This gear turns the spindle of a welding table at up to 5 rpm, both ways. Heights are from the top of the spacer on which it sits.

- Pinion: C45 steel, 14 teeth, module 3, 20 degrees, profile shift +0.5, at 213 mm centres. Its teeth run from −2 to 32 mm.
- Spindle: 60 mm, with an 18 × 11 mm key 36 mm long, one end round, standing 4 mm out of the shaft. A 72 mm shoulder at 37 mm clamps the gear on the 70 mm spacer.
- Torque: up to 590 N m.
- Room: the gear is slid in from the front before the spindle, between side plates 404 mm apart and under a plate at 39 mm. A fixed tube ends at −2 mm.
- The machine is lifted by a workshop hoist, so spare mass counts.
- Teeth greased yearly, with some grinding dust.
- 300 a year.

Without a profile shift of its own, the gear has one possible tooth count: 2 × (213 / 3 − 0.5) − 14 = 127. The gear is then 387 mm over its tips and passes the side plates with 8.5 mm at each side.

At 590 N m the teeth carry 590 / 0.1905 = 3.1 kN. With a 30 mm face the root stress is about 3,100 / (30 × 3 × 0.45) = 77 MPa, low for GJS-600. The wider pinion overlaps the face by 2 mm at both sides, so small errors in height cost no contact.

The hub is 37 mm long, to fill the space between spacer and shoulder. The key's straight 27 mm presses on it with 590,000 / 32 / (4 × 27) = 171 MPa, under half the iron's yield.

Sand casting forms a 9 mm hollow in each face, which leaves a 12 mm web and saves about 9.5 kg. The blank is then turned, its keyway broached and its teeth hobbed on the finished bore, so that they run true.

The model, in CadQuery:

```python
"""Spindle gear."""

import math
import cadquery as cq

SIDES = (-1, 1)  # left, right
MODULE, BACKLASH = 3, 0.15
GEAR_TEETH = 127
GEAR_W = 30
GEAR_HUB_L = 37
GEAR_BORE = 60
GEAR_HUB_R, GEAR_RIM_R, GEAR_RECESS = 55, 170, 9
GEAR_KEY_W = 18
GEAR_KEYWAY = 4.4


def polar(r, angle):
    return r * math.cos(math.radians(angle)), r * math.sin(math.radians(angle))


def arc_through(points):
    """An arc through three points (radius, angle)."""
    return cq.Edge.makeThreePointArc(*(cq.Vector(*polar(r, a)) for r, a in points))


def turned(profile):
    return cq.Workplane("XZ").polyline(profile).close().revolve(360, (0, 0), (0, 1))


def toothed(teeth, width):
    """A 20 degree involute wheel with a gap on +x."""
    pitch, thinning = MODULE * teeth / 2, BACKLASH / 2
    base, root, tip, blend = pitch * math.cos(math.radians(20)), pitch - 1.25 * MODULE, pitch + MODULE, 0.38 * MODULE

    def involute(r):
        pressure = math.acos(min(base / r, 1))
        return math.degrees(math.tan(pressure) - pressure)

    def half_gap(r):
        return 90 / teeth + math.degrees(thinning / pitch) + involute(r) - involute(pitch)

    def trochoid(normal):
        """Where the hob's rounded tip cuts, by the angle of its normal."""
        sunk, (across, down) = pitch - root - blend, polar(1, normal)
        flat = math.pi * MODULE / 4 + thinning - sunk * math.tan(math.radians(20)) - blend / math.cos(math.radians(20))
        x, y = (sunk / down + blend) * across, pitch - sunk - blend * down
        return math.hypot(x, y), math.degrees(math.atan2(x, y) - (sunk * across / down - flat) / pitch)

    start = trochoid(20)
    arcs = [
        [trochoid(n) for n in (90, 50, 20)],
        [start] + [(r, half_gap(r)) for r in (0.6 * start[0] + 0.4 * tip, tip)],
    ]
    edges = []
    for k in range(teeth):
        gap, step = k * 360 / teeth, 360 / teeth
        edges += [arc_through([(r, gap + s * a) for r, a in arc]) for s in SIDES for arc in arcs]
        edges.append(arc_through([(root, gap + s * arcs[0][0][1]) for s in (-1, 0, 1)]))
        edges.append(arc_through([(tip, gap + a) for a in (half_gap(tip), step / 2, step - half_gap(tip))]))
    return cq.Workplane("XY").add(cq.Wire.combine(edges)[0]).toPending().extrude(width)


def gear_recess():
    """The cast hollow between hub and rim."""
    floor = GEAR_W - GEAR_RECESS
    profile = [
        (GEAR_HUB_R, GEAR_W),
        (GEAR_HUB_R + GEAR_RECESS, floor),
        (GEAR_RIM_R - GEAR_RECESS, floor),
        (GEAR_RIM_R, GEAR_W),
    ]
    return turned(profile).faces("<Z").edges().fillet(5)


r = GEAR_BORE / 2
hub = turned([(0, GEAR_W), (GEAR_HUB_R, GEAR_W), (GEAR_HUB_R + GEAR_W - GEAR_HUB_L, GEAR_HUB_L), (0, GEAR_HUB_L)])
bore = turned([(0, 0), (r + 1, 0), (r, 1), (r, GEAR_HUB_L - 1), (r + 1, GEAR_HUB_L), (0, GEAR_HUB_L)])
recess = gear_recess()
keyway = cq.Workplane("XY").box(r + GEAR_KEYWAY, GEAR_KEY_W, GEAR_HUB_L, centered=(False, True, False))  # DIN 6885 18 x 11

result = (
    toothed(GEAR_TEETH, GEAR_W)
    .union(hub)
    .cut(bore)
    .cut(recess.mirror("XY", (0, 0, GEAR_W / 2)))
    .cut(recess)
    .cut(keyway)
)
```
